Inside a split housing, a bearing sleeve has to be kept from sliding out along its axis. Diameters (mm) are about that axis; the housing's joint plane contains it.

- Sleeve: 26 outside, with a groove all round, 2.2 wide, floor diameter 22.5.
- Lower housing half: seat 26, with a matching groove 2.2 wide, floor diameter 30.5.
- Upper half: plain 26 seat, no groove, fitted last.
- The sleeve is already in the lower half when this part goes in, by hand and without tools.
- Thrust: 0.74 kN along the axis, outward.
- Greased; no motion in use.
- Quantity: 9,000 a year, three per product.

Only the lower half has a groove, so the part is half a ring. It is laid on the exposed top of the sleeve's groove and rolled half a turn down into the housing. The upper half's plain seat then stops it from rolling back.

It is 30 mm outside and 23 mm in the bore, which leaves 0.25 mm to both groove floors. Its ends lie 0.25 mm short of the joint plane, clear of the upper half, and their corners are rounded to 1 mm.

Strength hardly matters: 740 N over an arc of π x 13 x 2 mm = 82 mm² is 9 MPa in shear. Cost therefore decides, and a flat blank stamped from unground 2 mm C45 strip is enough, hardened and tumbled. The 2.2 mm grooves take up the strip's variation in thickness. The band is 3.5 mm wide, more than one and a half thicknesses, so it blanks cleanly.

CAD program (CadQuery, mm):

```python
"""Half ring."""

import cadquery as cq

LOCK_T = 2
LOCK_BORE = 23
LOCK_D = 30
LOCK_GAP = 0.25

half = cq.Workplane("XY", origin=(LOCK_GAP, 0, 0)).box(
    LOCK_D, LOCK_D, LOCK_T, centered=(False, True, False)
)

result = (
    cq.Workplane("XY")
    .circle(LOCK_D / 2)
    .circle(LOCK_BORE / 2)
    .extrude(LOCK_T)
    .intersect(half)
    .edges("|Z")
    .edges("<X")
    .fillet(LOCK_T / 2)
)
```
